A gripper's welded beam needs a mounting face for a manipulator's wrist, which has an 80 mm spigot and six M8 screws on a 105 mm circle. The part bridges two upright side plates, each 8 mm thick and 136 mm apart over their outer faces, whose level top edges are 200 mm long, and it is welded to them. Gripper and test load together hang 4 kN from it, and a fitter must reach a vertical M8 screw inside the beam, on the spigot's axis, with a long key from above.

The part is a 200 x 136 mm rectangle of S355, so it covers both side plates to their outer faces and the full length of their top edges. It is laser cut and then welded on.

Welding would distort a finished face, so the top is faced, and the bore and threads are cut, only once the beam is welded. The face stays bare and oiled, because paint would spoil the seat.

At 12 mm thick, the M8 threads run right through with one and a half diameters of engagement. Each screw carries about 4,000 / 6 = 670 N in the test. The 80 mm bore also goes right through, with a 0.5 mm lead-in for the spigot, and that gives the key its way to the screw below.

The model, in build123d:

```python
"""Top plate."""

from build123d import *

LEAD_IN = 0.5
BEAM_W = 136
CROWN_L = 200
TOP_T = 12
FLANGE_BORE, FLANGE_PCD, FLANGE_HOLES = 80, 105, 6  # M8, for a manipulator's wrist
UP, DOWN = (Align.CENTER, Align.CENTER, Align.MIN), (Align.CENTER, Align.CENTER, Align.MAX)
CUT = Mode.SUBTRACT


def bored(d, depth):
    Cylinder(d / 2, depth, align=DOWN, mode=CUT)


def countersunk(d, top):
    Cone(d / 2, top / 2, (top - d) / 2, align=DOWN, mode=CUT)


def seat(d, depth):
    bored(d, depth)
    countersunk(d, d + 2 * LEAD_IN)


with BuildPart() as plate:
    Box(CROWN_L, BEAM_W, TOP_T, align=UP)
    with Locations((0, 0, TOP_T)):
        seat(FLANGE_BORE, TOP_T)
        with PolarLocations(FLANGE_PCD / 2, FLANGE_HOLES):
            bored(8, TOP_T)

result = plate.part
```
